Two axles carry and drive a small welding carriage; 600 are needed a year. They run near wet, dusty steel plate.

Positions in mm from the chassis's left face, positive to the right:

- Ball bearings 10 × 26 × 8: outer faces at −2 and 136.3, including 0.3 end play.
- Spacer, bore 10.2: −2 to −20.
- Sprocket, bore 10: −20 to −34, with a 3 mm cross pin at −29.5.
- Wheel hubs, bore 10: −34 to −48 and 136.3 to 150.3. Keys 3 × 3 × 10, centred 7 from each hub's inner face. Each hub is held by an M8 washer and lock nut, 10.8 together.
- Worm wheel, on one axle only: bore 12, cross pin 3 mm at 113.5. A 12 mm bush runs at 76 to 86.

Loads: 128 N at each wheel, centred at −45.5 and 147.8; 3.9 N m of torque, 8 N m at peak; from it, a level push of 39 N at each wheel, 80 N at peak, and at the worm wheel's teeth, centred at 93, 259 N upright and 95 N level, 531 N and 195 N at peak; a level chain pull of 137 N, 280 N at peak, at −21.4.

Stepped diameters on one centre line make this a turned part. Stainless 303 cuts freely and resists rust.

The middle is 12 mm for the worm wheel and bush. It steps down to 10 mm at both bearings, so each has a shoulder. On the left, the wheel nut clamps hub, sprocket, spacer and bearing against that shoulder. A 0.5 mm lead-in, as on the axle's other corners, would cut both shoulders' faces to 11 mm across, and the bearings' rounded bores leave them only from 10.6 mm outward: a ring 0.2 mm wide at best, which the nut would crush. So these two corners get only a broken edge of 0.1 mm at most, which leaves a ring up to 0.6 mm wide. Bearing seats are 10.01 mm for a press; the hub seats are 9.98 mm, so wheels slide on.

Bending stress is greatest at the left bearing: 128 N x 47.5 mm = 6.1 N m upright and 137 N x 23.4 mm + 39 N x 47.5 mm = 5.1 N m level, together 7.9 N m, or 81 MPa on 10 mm. At peak the chain's pull and the wheel's push raise that to 12 N m and 122 MPa, with at most 41 MPa of shear. Combined, that is 141 MPa; 303 yields at 190 MPa or more.

The worm wheel sits 91 mm from one bearing and 39.3 mm from the other. At peak its 531 N adds 14.6 N m upright to the wheels' 3.2 N m there. With 9 N m level, that makes about 20 N m, but on 12 mm it is only about 120 MPa.

Both ends have M8 threads with 2.5 mm reliefs, and a keyway 1.8 mm deep. Both cross-pin holes are drilled in every axle. One then leaves a hole unused, but there is a single part to make and stock.

The part in build123d (millimetres):

```python
"""Axle. Z runs along it to the right; z = 0 lies 48 to the right of the chassis's left face."""

from build123d import *

X = Vector(1, 0, 0)
Z = Vector(0, 0, 1)
DOWN = (Align.CENTER, Align.CENTER, Align.MAX)
LEAD_IN = 0.5
SHOULDER_EDGE = 0.1  # at most: the bearings' rounded bores need the rest of the shoulders' faces
SLIP = 0.02
BEARING_FIT = 0.01
PIN_D = 3
LEFT, RIGHT = -48, 86
HUB_WEB = 14
AXLE_D = 10
AXLE_MID = 12
AXLE_THREAD = 8
AXLE_STUB = 26
SPROCKET_L = 14
SPROCKET_PIN = 9.5
AXLE_BEARING_W = 8
BEARING_FLANGE = 2
SPACER_L, AXLE_PLAY = 18, 0.3  # the end play keeps the wheel nuts from loading the bearings
SPROCKET_X = LEFT - BEARING_FLANGE - SPACER_L
HUB_LEFT, HUB_RIGHT = SPROCKET_X - SPROCKET_L, RIGHT + BEARING_FLANGE + AXLE_PLAY
KEY = 3
KEY_L = 10
KEY_SEAT = 1.8
KEY_AT = 7
WORM_X = 45
GEAR_PIN = 20.5


def at(point, way=Z, x_dir=None):
    """The place at a point whose Z looks that way."""
    return Plane(point, x_dir=x_dir, z_dir=way).location


def drilled(d, depth):
    Cylinder(d / 2, depth, align=DOWN, mode=Mode.SUBTRACT)


def steps(start, *lengths, bore=False, edge=LEAD_IN):
    """The (r, z) line of a turned outside or bore from its (diameter, end) steps, with a lead-in on each open corner."""
    way, points, z0 = -1 if bore else 1, [], start
    for k, (d, z1) in enumerate(lengths):
        r = d / 2
        before, after = (not 0 <= i < len(lengths) or way * (d - lengths[i][0]) > 3 * edge for i in (k - 1, k + 1))
        points += [(r - way * edge, z0), (r, z0 + edge)] if before else [(r, z0)]
        points += [(r, z1 - edge), (r - way * edge, z1)] if after else [(r, z1)]
        z0 = z1
    return points


def half_section(outside, bore=None):
    """The sketch that a turned piece is revolved from."""
    with BuildSketch(Plane.XZ, mode=Mode.PRIVATE) as section:
        Polygon(*outside, *(bore[::-1] if bore else [(0, outside[-1][1]), (0, outside[0][1])]), align=None)
    return section.sketch


def groove(d, z0, z1):
    """The sketch of a groove down to diameter d."""
    return half_section([(d / 2 + 6, z0), (d / 2 + 6, z1)], [(d / 2, z0), (d / 2, z1)])


AXLE_ENDS = HUB_LEFT - HUB_WEB + 0.5, HUB_RIGHT + HUB_WEB - 0.5
AXLE_LINE = steps(
    HUB_LEFT - AXLE_STUB, (AXLE_THREAD, AXLE_ENDS[0]), (AXLE_D - SLIP, LEFT - BEARING_FLANGE),
    (AXLE_D + BEARING_FIT, HUB_RIGHT), (AXLE_D - SLIP, AXLE_ENDS[1]), (AXLE_THREAD, HUB_RIGHT + AXLE_STUB))
AXLE_MID_LINE = steps(LEFT - BEARING_FLANGE + AXLE_BEARING_W, (AXLE_MID, HUB_RIGHT - AXLE_BEARING_W), edge=SHOULDER_EDGE)  # between the bearings
AXLE_GROOVES = (6.2, AXLE_ENDS[0] - 2.5, AXLE_ENDS[0]), (6.2, AXLE_ENDS[1], AXLE_ENDS[1] + 2.5)  # thread reliefs
AXLE_KEYS = HUB_LEFT - KEY_AT, HUB_RIGHT + KEY_AT

with BuildPart() as axle:
    revolve(half_section(AXLE_LINE), Axis.Z)
    revolve(half_section(AXLE_MID_LINE), Axis.Z)
    for sizes in AXLE_GROOVES:
        revolve(groove(*sizes), Axis.Z, mode=Mode.SUBTRACT)
    with BuildSketch(Plane.YZ.offset(AXLE_D / 2 - KEY_SEAT)):
        with Locations(*[(0, z) for z in AXLE_KEYS]):
            SlotOverall(KEY_L, KEY, rotation=90)
    extrude(amount=KEY, mode=Mode.SUBTRACT)
    with Locations(*[at((AXLE_MID / 2, 0, z), X) for z in (SPROCKET_X - SPROCKET_PIN, WORM_X + GEAR_PIN)]):
        drilled(PIN_D, AXLE_MID)

result = axle.part
```
